Small loose parts, 3 to 7 mm across, are poured through a window in a machine's rear panel and must land in a shaking trough. Design the piece that leads them there. Distances are inward from the panel's inner face and down from the window's sill.

1. The window is 90 mm wide.
2. Behind it stand two steel cheeks with 97 mm between them. A sheet closes them off 78.5 mm inward.
3. The trough's end wall lies 4.5 to 6 mm inward; its rim is 54 mm down.
4. The trough shakes by under 1 mm. This piece must stay 5 mm clear of it.
5. No part may lodge on the way or fall behind the trough.
6. The machine is made 120 times a year.

A flat slope is enough. It is a 97 x 62 mm rectangle of 1.5 mm DC01, laser-cut, with no folds or holes. It fills the width between the cheeks, so nothing falls past its sides, and it is welded to them.

It slopes at 45°. Even with a friction coefficient of 0.5 parts would slide from 27° up, so none stay lying.

The length follows from both ends. Over 62 mm the slope runs 62 x 0.707 = 44 mm inward, which is 38 mm past the inside of the trough's end wall. Parts can't drop behind it. About 33 mm stay open to the sheet in front, several times the largest part.

Starting 2 mm under the sill, the lower edge ends 46 mm down. That is 8 mm above the trough's rim and clear of its shaking. The piece is powder-coated with the panel.

The model, in CadQuery:

```python
"""Fill lip."""

import cadquery as cq

SKIN = 1.5
FILL_GUARD = (100, 80)
FILL_LIP = 62


def make_fill_lip():
    """Welded between the cheeks, it slopes from the window's sill to well inside the trough's end wall.
    Drawn flat, with its upper face at z = SKIN; the edge at y = 0 goes against the panel, 2 mm under the sill, and -y runs down the slope"""
    return (
        cq.Workplane("XY")
        .center(0, -FILL_LIP / 2)
        .rect(FILL_GUARD[0] - 2 * SKIN, FILL_LIP)
        .extrude(SKIN)
    )


result = make_fill_lip()
```
